- A housing on the side of a freezer for a kiosk's control electronics, an emergency stop and a door release.
- Datum: the freezer's side face, midway between its two lower M4 threads. Threads lie 130 mm in front and behind, at heights 0 and 417 mm.
- A flat front panel is welded on. It carries a 170 x 120 mm circuit board above a 118 x 74 x 33 mm driver.
- The stop station is 100 x 68 mm and 83 mm high, with two M4 screws 84 mm apart. A hand presses it down with up to 100 N.
- The release knob has an M12 body, and its cable leaves downward.
- Both are worked from the rear.
- Two cable looms, 43 mm thick, rise 60 mm out from the freezer, 120 mm in front and behind.
- Room: 290 mm outward, 210 mm to front and rear.
- Indoors. 300 a year.

The rear has to stay open for hands, and the freezer's side can serve as the fourth wall. So the box is one strip of 1.2 mm DC01, folded into a C: floor, outer wall and top, 270 mm wide, 385 mm high and 363 mm deep. Laser cutting and folding need no special tool at 300 a year.

Flanges of 28 mm turn down from the floor and up from the top. Their four 4.5 mm holes lie outside the box, so a driver reaches the screws with the electronics in place. The looms rise right in front of the lower pair, so these two are driven before the looms are drawn in; later they take an angled key, in the 37 mm between flange and loom. A 100 N push on the stop, 175 mm out, pulls the upper pair with 100 x 175 / 417 = 42 N, which is little for two M4 screws.

The floor carries everything else. Two holes for clinch nuts take the stop station 46 mm from the open rear edge, and a 12.3 mm hole takes the knob. Two 50 mm holes take the looms, with room for rubber grommets against the sheet's edge.

CAD program (CadQuery, mm):

```python
"""Control box."""

import cadquery as cq

THIN = 1.2
RELEASE_AT = (245, -100)
BOX_Z = 765
BOX_H = 385
BOX_L = 363
LEFT_BOX_W = 270
BOX_FLANGE = 28
BOX_SCREWS = [(y, z) for y in (40, 300) for z in (BOX_Z - 16, BOX_Z + BOX_H + 16)]
LOOM_WAY = 50
GLAND_HOLE = 12.3
CLEAR = {3: 3.4, 4: 4.5, 5: 5.5, 6: 6.6, 8: 9}
CLINCH_HOLE = {4: 5.4, 6: 8.7}
BOX_WAYS = [(60, -120), (60, 120)]
STOP_BOLTS = [(175 + i * 42, -135) for i in (-1, 1)]


def holes(plane, d, spots):
    return cq.Workplane(plane).pushPoints(spots).circle(d / 2).extrude(THIN)


def box_line(w):
    outside = [(THIN, -BOX_FLANGE), (THIN, 0), (w, 0), (w, BOX_H), (THIN, BOX_H), (THIN, BOX_H + BOX_FLANGE)]
    inside = [
        (0, BOX_H + BOX_FLANGE),
        (0, BOX_H - THIN),
        (w - THIN, BOX_H - THIN),
        (w - THIN, THIN),
        (0, THIN),
        (0, -BOX_FLANGE),
    ]
    return outside + inside


def side_box(line, *cuts):
    """A cabinet on the freezer's side, which is x = 0; it is open to the rear, which is -y. z = 0 is the floor's underside, 16 mm above the lower threads."""
    box = cq.Workplane("XZ").polyline(line).close().extrude(BOX_L / 2, both=True)
    # the bends: inside radius, then outside radius
    box = box.edges("|Y").edges("not(<Z or >Z)").edges("not(<X or >X)").fillet(THIN)
    box = box.edges("|Y").edges("not(<Z or >Z)").edges("<X or >X").fillet(2 * THIN)
    reach = (BOX_SCREWS[-1][0] - BOX_SCREWS[0][0]) / 2
    box = box.cut(holes("YZ", CLEAR[4], [(j * reach, z - BOX_Z) for j in (-1, 1) for _, z in BOX_SCREWS[:2]]))
    for cut in cuts:
        box = box.cut(cut)
    return box


result = side_box(
    box_line(LEFT_BOX_W),
    holes("XY", CLINCH_HOLE[4], STOP_BOLTS),
    holes("XY", LOOM_WAY, BOX_WAYS),
    holes("XY", GLAND_HOLE, [RELEASE_AT]),
)
```
